Both ends of a conveyor's aluminium drive roller need a journal, 600 a year, and one design should serve the driven and the free end. Measured outward from the roller's end face, a 12 x 28 x 8 mm ball bearing begins at 2 mm, and an 8 mm bore toothed pulley covers 19.5 to 44.5 mm, with two set screws at 41 mm, square to each other; a cover stands at 57.5 mm. Inward, the roller has a 31.98 mm counterbore 10 mm deep, then a 29 mm bore for 20 mm more. The drive brings 3 N·m and a toothed belt pull of 470 N with its pretension, 28.5 mm out.

The 8 mm neck under the pulley decides the material. The belt pulls 9 mm beyond its root, so 470 x 9 / 50 mm³ = 85 MPa in rotating bending; I turn the stub from C45.

A plug of 29.07 mm is pressed 19 mm into the roller. The 0.07 mm interference carries the torque without a cross pin: 3 N·m needs only about 1 MPa of pressure at a friction of 0.12. The plug is bored out to 20 mm, which saves weight. A 31.88 mm collar fills the counterbore and stops the plug at its depth.

Next comes a 16 mm shoulder, 2 mm long, against the bearing's inner ring, then the 12.01 mm journal and the 7.98 mm pulley seat. A flat 3.5 mm from the axis takes one set screw; the other bears on the round seat. The seats are turned true to the plug, so the roller runs round, and the stub is blackened.

CAD program (FreeCAD, mm):

```python
"""Roller stub. z runs outward from the counterbore's floor, 10 mm inside the roller's end face."""

import FreeCAD as App
import Part
from FreeCAD import Vector

PRESS = 0.07  # interference of a roller's stub
SEAT_GRIP = 0.02  # of a bearing's outer ring in aluminium: N7
LENGTH = 574
END = LENGTH / 2
UPRIGHT_D = 40
UPRIGHT_X = END - UPRIGHT_D
HANGER_T = 4
SHIM_T = 1
RAIL_T = 12
RAIL_OUT = UPRIGHT_X - SHIM_T - HANGER_T
RAIL_IN = RAIL_OUT - RAIL_T
ROLLER_HALF = 228
DRIVE_BEARING = (12, 28, 8)
IDLER_BEARING = (12, 32, 10)
PLUG_D = 29
PLUG_L = 19
PLUG_BORE = 20
MOTOR_PLATE_T = 5
BRACKET_X = RAIL_OUT + MOTOR_PLATE_T
PULLEY_BORE = 8
PULLEY_L = 25
PULLEY_X = BRACKET_X + 0.5
PULLEY_FLAT = 3.5
PULLEY_GRUB_Z = 21.5
SHAFT_END = PULLEY_X + PULLEY_L


def half_section(profile):
    """The face of a turned piece, from (diameter, z) corners."""
    points = [Vector(d / 2, 0, z) for d, z in profile]
    return Part.Face(Part.makePolygon(points + points[:1]))


SEAT_D, SEAT_L = IDLER_BEARING[1] - SEAT_GRIP, IDLER_BEARING[2]
STUB_Z = ROLLER_HALF - SEAT_L
JOURNAL_D, COLLAR_D, PLUG_FIT = DRIVE_BEARING[0] + 0.01, SEAT_D - 0.1, PLUG_D + PRESS
STUB_FLAT = [PULLEY_X + PULLEY_GRUB_Z - 4 - STUB_Z, SHAFT_END - STUB_Z]
ROLLER_STUB = [(d, x - STUB_Z) for d, x in [(0, SHAFT_END), (PULLEY_BORE - 1, SHAFT_END), (PULLEY_BORE - 0.02, SHAFT_END - 0.5), (PULLEY_BORE - 0.02, PULLEY_X), (JOURNAL_D - 1, PULLEY_X),
               (JOURNAL_D, PULLEY_X - 0.5), (JOURNAL_D, RAIL_IN), (16, RAIL_IN), (16, ROLLER_HALF), (COLLAR_D, ROLLER_HALF), (COLLAR_D, STUB_Z),
               (PLUG_FIT, STUB_Z), (PLUG_FIT, STUB_Z - PLUG_L + 1), (PLUG_D - 1, STUB_Z - PLUG_L), (PLUG_BORE, STUB_Z - PLUG_L), (PLUG_BORE, STUB_Z + 2), (0, STUB_Z + 2)]]

stub = half_section(ROLLER_STUB).revolve(Vector(0, 0, 0), Vector(0, 0, 1), 360)
flat = Part.makeBox(2 * PULLEY_BORE, PULLEY_BORE - PULLEY_FLAT, STUB_FLAT[1] - STUB_FLAT[0],
                    Vector(-PULLEY_BORE, PULLEY_FLAT, STUB_FLAT[0]))

result = stub.cut(flat)
Part.show(result)
```
